Please draw the upper skin of a battery vehicle's hood, 150 a year. It is welded between two side sheets and a trough, then painted, and the hood is lifted off as one piece to reach the batteries.

x runs back from the nose's face; heights are from the floor.
- The side sheets' upper edges set your outer line: (0, 284), (0, 381), (99, 554), (362, 681), (543, 681).
- Their inner faces are 240 each side of the middle at the nose, opening by 16° to 344 at x = 362, then parallel.
- The trough is 284 wide outside. Its floor, 632 high on top, meets the sloping skin at x = 263 and runs out at the rear. The floor's front edge has two notches, 21 wide and 3 from front to back, 100 each side of the middle.
- The chassis has an M6 thread behind the nose, central, at 304.

The outer line has four flat runs, so one sheet with three parallel bends makes the whole skin. It turns 30°, 34° and 26°. DC01 at 2 mm folds cleanly with a 2 mm inside radius, and laser cutting gives the tapered blank without tooling.

The edges follow the side sheets' inner faces, so the skin lies between them and can be welded along the edge.

For the trough, an opening 284 wide starts at x = 263 on the slope and runs out through the rear edge. That leaves a strip of flat top on each side. Two tongues, 20 wide and 8 long, carry the slope on into the opening. Their roots sit 0.8 mm deep in the trough's notches, and the rest rises over its floor. They place the trough before welding.

The nose has one 7.5 mm hole for the M6 screw. It is wide because a welded hood never lands exactly on the chassis's threads.

The model, in FreeCAD:

```python
"""Hood top.

x runs to the rear, with the nose's face at x = -811; z is the height from the floor. The recess is the trough.
"""

import math

import FreeCAD as App
import Part
from FreeCAD import Vector

HALF_WIDTH = 346
KINK_X = -449
NOSE_X = -811
FACET = 16  # the flanks turn in by this ahead of the kink
SHEET_T, BODY_TOP, HOOD_LOW, HOOD_END = 2, 681, 284, -268
HOOD_PROFILE = [(NOSE_X, HOOD_LOW), (NOSE_X, 381), (-712, 554), (KINK_X, BODY_TOP), (HOOD_END, BODY_TOP)]
HOOD_SCREW_Z = 304
RECESS_HALF = 140
RECESS_FLOOR = 632
TONGUE_Y, TONGUE_W, TONGUE_L = 100, 20, 8  # they locate the recess in the hood
REAR = Vector(1, 0, 0)
RIGHT = Vector(0, 1, 0)
UP = Vector(0, 0, 1)
SIDES = (-1, 1)
WIDE = {4: 5.5, 5: 6.5, 6: 7.5}  # where long or welded pieces meet


def cos(angle):
    return math.cos(math.radians(angle))


def tan(angle):
    return math.tan(math.radians(angle))


def outline(plane, points):
    """A flat face from points in the plane's own frame."""
    corners = [plane.multVec(Vector(*p)) for p in points]
    return Part.Face(Part.makePolygon(corners + corners[:1]))


def pad(plane, points, height):
    return outline(plane, points).extrude(plane.Rotation.multVec(Vector(0, 0, height)))


def bend_r(t):
    return t if t < 6 else t + 2


def fold(plane, half, y, angle, t):
    """Bends the wall on the plane up at its far edge, and gives the bend and the next wall's plane."""
    centre = plane.multVec(Vector(0, y, t + bend_r(t)))
    section = outline(plane, [(half, y, 0), (-half, y, 0), (-half, y, t), (half, y, t)])
    bend = section.revolve(centre, RIGHT, angle)
    swing = App.Placement(Vector(0, 0, 0), App.Rotation(RIGHT, angle), centre)
    return bend, swing * App.Placement(plane.multVec(Vector(0, y, 0)), plane.Rotation)


def half_width(x, inside=0):
    """Half the body's width at x on the front flanks, or that far inside them."""
    return HALF_WIDTH - inside / cos(FACET) - (KINK_X - x) * tan(FACET)


HOOD_SLOPE = (BODY_TOP - HOOD_PROFILE[2][1]) / (KINK_X - HOOD_PROFILE[2][0])
RECESS_X = KINK_X - (BODY_TOP - RECESS_FLOOR - 1) / HOOD_SLOPE

legs = [Vector(b[0] - a[0], 0, b[1] - a[1]) for a, b in zip(HOOD_PROFILE, HOOD_PROFILE[1:])]
turns = [0, *[math.degrees(a.getAngle(b)) for a, b in zip(legs, legs[1:])], 0]
widths = [half_width(max(x - 1, NOSE_X), SHEET_T) for x, _ in HOOD_PROFILE[:-1]]
wall = App.Placement(Vector(NOSE_X, 0, HOOD_LOW), App.Rotation(RIGHT, UP, REAR))
pieces = []
for k, leg in enumerate(legs):
    length = leg.Length - 2 * SHEET_T * (tan(turns[k] / 2) + tan(turns[k + 1] / 2))
    near, far = widths[k], widths[min(k + 1, 3)]
    pieces.append(pad(wall, [(-near, 0), (near, 0), (far, length), (-far, length)], SHEET_T))
    if k == 2:
        slope = wall
    if turns[k + 1]:
        bend, wall = fold(wall, far, length, turns[k + 1], SHEET_T)
        pieces.append(bend)
top = pieces[0].multiFuse(pieces[1:]).removeSplitter()

start = slope.inverse().multVec(Vector(RECESS_X, 0, RECESS_FLOOR + 1)).y
recess_half = RECESS_HALF + SHEET_T
recess = Part.makeBox(2 * recess_half, 600 - start, 200, Vector(-recess_half, start, -1))
top = top.cut(recess.transformed(slope.toMatrix()))

tongues = []
for s in SIDES:
    tongue = Part.makeBox(TONGUE_W, TONGUE_L, SHEET_T, Vector(s * TONGUE_Y - TONGUE_W / 2, start, 0))
    tongues.append(tongue.transformed(slope.toMatrix()))
top = top.multiFuse(tongues).removeSplitter()

top = top.cut(Part.makeCylinder(WIDE[6] / 2, SHEET_T, Vector(NOSE_X, 0, HOOD_SCREW_Z), REAR))

result = top
Part.show(result)
```
